A small crane in a prize machine has geared shafts for travel and hoisting, and this gear turns each of them. It meshes with an 18-tooth brass pinion of module 1, 20 degrees, 8 mm wide, on a centre distance of 27 mm. It sits on a 7.96 mm steel shaft, which may be drilled, at the tightest place between a bronze bush's flange and a wheel's hub that are 17.5 mm apart. The hoist asks most: 0.35 N m in normal use and 0.9 N m when it stalls, in both directions. There is dust and plush fluff about, nobody greases it, and players stand close by. We need 1200 a year.

A centre distance of 27 with 18 teeth leaves 36 for this gear, so it halves the speed. Acetal runs dry and quietly against brass. For 1200 a year I turn the blank and hob the teeth rather than pay for a mould. The teeth are cut 0.1 mm thin for backlash.

At stall the tooth force is 0.9 / 0.018 = 50 N. Over 8 mm of face that is 50 / (8 × 1 × 0.38) = 16 MPa, which acetal bears.

A set screw would creep loose in plastic, so a 3 mm spring pin goes right through hub and shaft. The hub is 24 across and 9 long to give it room: the pin bears on 7 mm of acetal at each side, and 60 N over 21 mm² is about 3 MPa on average. In all the gear is 17 mm long, which leaves 0.5 mm of end play. The bore is reamed to 8 mm.

The part in build123d (millimetres):

```python
"""Cog."""

import math
from functools import cache
from build123d import *

EDGE = 0.4  # lead-in chamfer
SHAFT_D = 8
CROSS_PIN_D = 3
HUB_D = 24
HUB_L = 9
MODULE = 1
COG_Z = 36
BACKLASH = 0.1
GEAR_W = 8
COG_L = GEAR_W + HUB_L
X, Y, Z = Vector(1, 0, 0), Vector(0, 1, 0), Vector(0, 0, 1)


def outline(corners):
    """A face through corners (u, v), or (u, v, radius) where they are round."""
    runs = []
    for before, corner, after in zip([corners[-1], *corners], corners, [*corners[1:], corners[0]]):
        at = Vector(*corner[:2])
        if len(corner) < 3 or not corner[2]:
            runs.append((at,))
            continue
        back, on = (Vector(*before[:2]) - at).normalized(), (Vector(*after[:2]) - at).normalized()
        half, radius = math.acos(back.dot(on)) / 2, corner[2]
        reach, rise = radius / math.tan(half), radius / math.sin(half) - radius
        runs.append((at + back * reach, at + (back + on).normalized() * rise, at + on * reach))
    edges = []
    for run, following in zip(runs, [*runs[1:], runs[0]]):
        if len(run) == 3:
            edges.append(Edge.make_three_point_arc(*run))
        if (following[0] - run[-1]).length > 1e-6:
            edges.append(Edge.make_line(run[-1], following[0]))
    return Face(Wire(edges))


def discs(d, spots=((0, 0),)):
    return [Face(Wire.make_circle(d / 2, Plane((u, v, 0)))) for u, v in spots]


def grid(us, vs):
    return [(u, v) for u in us for v in vs]


def pad(faces, axis, start, end, mode=Mode.ADD, turn=0):
    """Extrudes faces from start to end along "x" (drawn in y, z), "y" (in x, z) or "z" (in x, y), turned about z."""
    plane, way = {"x": (Plane.YZ.offset(start), X), "y": (Plane.XZ.offset(-start), Y), "z": (Plane.XY.offset(start), Z)}[axis]
    faces = faces if isinstance(faces, list) else [faces]
    extrude([Rot(0, 0, turn) * (plane.location * face) for face in faces], amount=end - start, dir=way.rotate(Axis.Z, turn), mode=mode)


def cut(faces, axis, start, end, turn=0):
    pad(faces, axis, start, end, Mode.SUBTRACT, turn)


def holes(d, spots, axis, start, end, turn=0):
    cut(discs(d, spots), axis, start, end, turn)


def spun(corners, mode=Mode.ADD):
    """Revolves the half section through corners (radius, z) about z."""
    revolve(Plane.XZ.location * outline(corners), Axis.Z, mode=mode)


def stepped(steps, bore=0, start=0, edge=EDGE):
    """The half section of a turned piece from steps (diameter, up to z), with lead-in chamfers at its ends and mouths."""
    corners, z = [], start
    for d, top in steps:
        corners += [(d / 2, z), (d / 2, top)]
        z = top
    first, last, r = corners[0][0], corners[-1][0], bore / 2
    inside = [(r + edge, z), (r, z - edge), (r, start + edge), (r + edge, start)] if bore else [(0, z), (0, start)]
    return [(first - edge, start), (first, start + edge), *corners[1:-1], (last, z - edge), (last - edge, z), *inside]


def gear_outline(teeth):
    """Involute teeth of 20 degrees, the first on +x."""
    pitch = MODULE * teeth / 2
    base, tip, root = pitch * math.cos(math.radians(20)), pitch + MODULE, pitch - 1.25 * MODULE

    def involute(r):
        a = math.acos(min(base / r, 1))
        return math.tan(a) - a

    def flank(r, centre, side):
        a = centre + side * ((math.pi * MODULE / 2 - BACKLASH) / (2 * pitch) + involute(pitch) - involute(r))
        return Vector(r * math.cos(a), r * math.sin(a))

    edges, step = [], 2 * math.pi / teeth
    for k in range(teeth):
        a, radii = k * step, (root, pitch - MODULE / 8, tip)
        edges += [Edge.make_three_point_arc(*(flank(r, a, -1) for r in radii)), Edge.make_line(flank(tip, a, -1), flank(tip, a, 1)),
                  Edge.make_three_point_arc(*(flank(r, a, 1) for r in radii[::-1])), Edge.make_line(flank(root, a, 1), flank(root, a + step, -1))]
    return Face(Wire(edges))


COG_PIN = COG_L - HUB_L / 2


def pin_holes(*zs):
    holes(CROSS_PIN_D, grid([0], zs), "x", -HUB_D, HUB_D)


@cache
def make_cog_blank():
    with BuildPart() as part:
        spun(stepped([(MODULE * (COG_Z + 2), GEAR_W), (HUB_D, COG_L)], SHAFT_D))
    return part.part


@cache
def make_cog():
    with BuildPart() as part:
        add(make_cog_blank())
        pad(gear_outline(COG_Z), "z", 0, COG_L, Mode.INTERSECT)
        pin_holes(COG_PIN)
    return part.part


result = make_cog()
```
